Two circuit boards and a battery sit in a pocket in a robot's cast frame. This lid closes the pocket and lets a person reach seven brake-release keys. Zero is the pocket's centre.

- Frame: milled rim 292 x 240 mm, corners 26 mm, with M6 threads at x = ±138.5, y = -90, 0, 90, and at (0, ±112.5). A rubber gasket lies on it.
- Keys: seven in a row at x = -78, from y = -54 to 54, 18 mm apart. Each is pressed by a 6 mm pip that passes through the lid.
- A keypad and its guard, 48 x 156 mm together, lie on the lid over the keys. They are held by four M4 screws at x = -78 ± 17, y = ±45, from outside only.

Oil mist and the odd knock from a tool. The lid has to be earthed through its screws. 1,500 a year.

A flat sheet of 3 mm S235 is stiff enough to press a gasket between screws about 90 to 140 mm apart, and it shrugs off a dropped spanner. It is laser cut to 298 x 242 mm, so it covers the rim with 3 mm over at the sides and 1 mm at top and bottom.

One slot, 20 x 128 mm, serves all seven keys. It leaves 7 mm on each side of the pips, so the keypad can't bind, and the keypad itself covers and seals the slot.

The keypad's screws come from outside, so their M4 threads are tapped into the lid, which gives four turns in 3 mm. That is enough for a light guard and avoids loose nuts over live boards. About 5 mm of metal stays between thread and slot.

The eight M6 holes are 6.6 mm. The lid is painted, so screws with serrated flanges have to cut through to earth it.

The part in CadQuery (millimetres):

```python
"""Pocket cover."""

import cadquery as cq

CLEARANCE = {3: 3.4, 4: 4.5, 5: 5.5, 6: 6.6, 8: 9, 10: 11, 12: 13.5, 16: 17.5}


def grid(xs, ys):
    return [(x, y) for x in xs for y in ys]


SHEET = 3
POCKET_BOLTS = grid([-138.5, 138.5], [-90, 0, 90]) + grid([0], [-112.5, 112.5])
BRAKE_AT = (-78, 0)
BUTTON_PITCH = 18
BUTTONS = 7  # one for each brake, and the enabling key
BUTTON_WINDOW = ((BUTTONS - 1) * BUTTON_PITCH + 20, 20)
GUARD_BOLTS = grid([-17, 17], [-45, 45])
GUARD_THREAD = 4

outline = cq.Workplane("XY").rect(298, 242).extrude(SHEET).edges("|Z").fillet(26)

drilled = (
    cq.Workplane("XY")
    .pushPoints(POCKET_BOLTS)
    .circle(CLEARANCE[6] / 2)
    .extrude(SHEET)
)

window = (
    cq.Workplane("XY", origin=(*BRAKE_AT, 0))
    .slot2D(*BUTTON_WINDOW, 90)
    .extrude(SHEET)
)

threads = (
    cq.Workplane("XY", origin=(*BRAKE_AT, 0))
    .pushPoints(GUARD_BOLTS)
    .circle(GUARD_THREAD / 2)
    .extrude(SHEET)
)

result = outline.cut(drilled).cut(window).cut(threads)
```
